Fitters open this lid to wire a pump motor's terminals, which carry up to 460 V, and close it again to keep out coolant splashes to IP54; it must not come off without a tool. It closes a box 80 mm square with 5 mm corners and a 74 mm opening, on a rubber gasket squeezed to 0.8 mm, and at (±34, ±34) mm from the centre the box's corner posts, which reach in to 29.5 mm, have pilot holes 10 mm deep for 3.5 mm tapping screws with 6.6 mm heads. The terminal studs end 9.5 mm below the box's rim, and the supply wires must bend over them under the lid; the air reaches 40 °C, and 10,000 lids are needed a year.

Live studs lie under this lid, so it is moulded in PBT-GF30 V0, which insulates and puts itself out after a flame.

- **Shape:** a shallow cap, 80 mm square and 11 mm high, with a 2.5 mm roof and 3 mm walls. Its rim matches the box's, so along the sides the gasket is pressed between equal faces.
- **Room for wires:** it is hollow to 8.5 mm. With the gasket that leaves 9.5 + 0.8 + 8.5 = 18.8 mm above the studs.
- **Corners:** solid blocks reach in to 28 mm and press the gasket all round each screw.
- **Screws:** each passes a 4 mm hole and seats on 5 mm of plastic. A 13 mm screw then enters the post by 13 − 5 − 0.8 = 7.2 mm, short of the hole's end. The heads lie in pockets just over 7 mm wide.

The sides have 2° of draft inside and out, so the wall stays even and a plain two-plate mould will do.

CAD program (CadQuery, mm):

```python
"""Box lid."""

import cadquery as cq

BOX_W = 80
BOX_R = 5
BOX_T = 2.5
LID_H = 11
LID_SCREWS = [(x, y) for x in (-34, 34) for y in (-34, 34)]
LID_SEAT = 5


def lid_outside():
    outline = cq.Sketch().rect(BOX_W, BOX_W).vertices().fillet(BOX_R)
    corners = (
        cq.Sketch()
        .rarray(BOX_W, BOX_W, 2, 2)
        .rect(21, 21)
        .reset()
        .vertices()
        .fillet(4)
    )
    notches = (
        cq.Workplane("XY", origin=(0, 0, LID_H - 2))
        .placeSketch(corners)
        .extrude(LID_H, taper=-2)
    )
    seats = (
        cq.Workplane("XY", origin=(0, 0, LID_SEAT))
        .pushPoints(LID_SCREWS)
        .eachpoint(lambda loc: cq.Solid.makeCone(3.6, 3.9, LID_H).moved(loc), True)
    )
    return (
        cq.Workplane("XY")
        .placeSketch(outline)
        .extrude(LID_H, taper=2)
        .faces(">Z")
        .edges()
        .fillet(3)
        .cut(notches)
        .cut(seats)
    )


def lid_inside():
    floor = (
        cq.Sketch()
        .rect(BOX_W - 2 * BOX_T - 1, BOX_W - 2 * BOX_T - 1)
        .rarray(BOX_W, BOX_W, 2, 2)
        .rect(24, 24, mode="s")
        .reset()
        .vertices(cq.selectors.BoxSelector((-30, -30, -1), (30, 30, 1)))
        .fillet(6)
    )
    room = cq.Workplane("XY").placeSketch(floor).extrude(LID_H - BOX_T, taper=2)
    screws = cq.Workplane("XY").pushPoints(LID_SCREWS).circle(4 / 2).extrude(LID_SEAT)
    return room.union(screws)


result = lid_outside().cut(lid_inside())
```
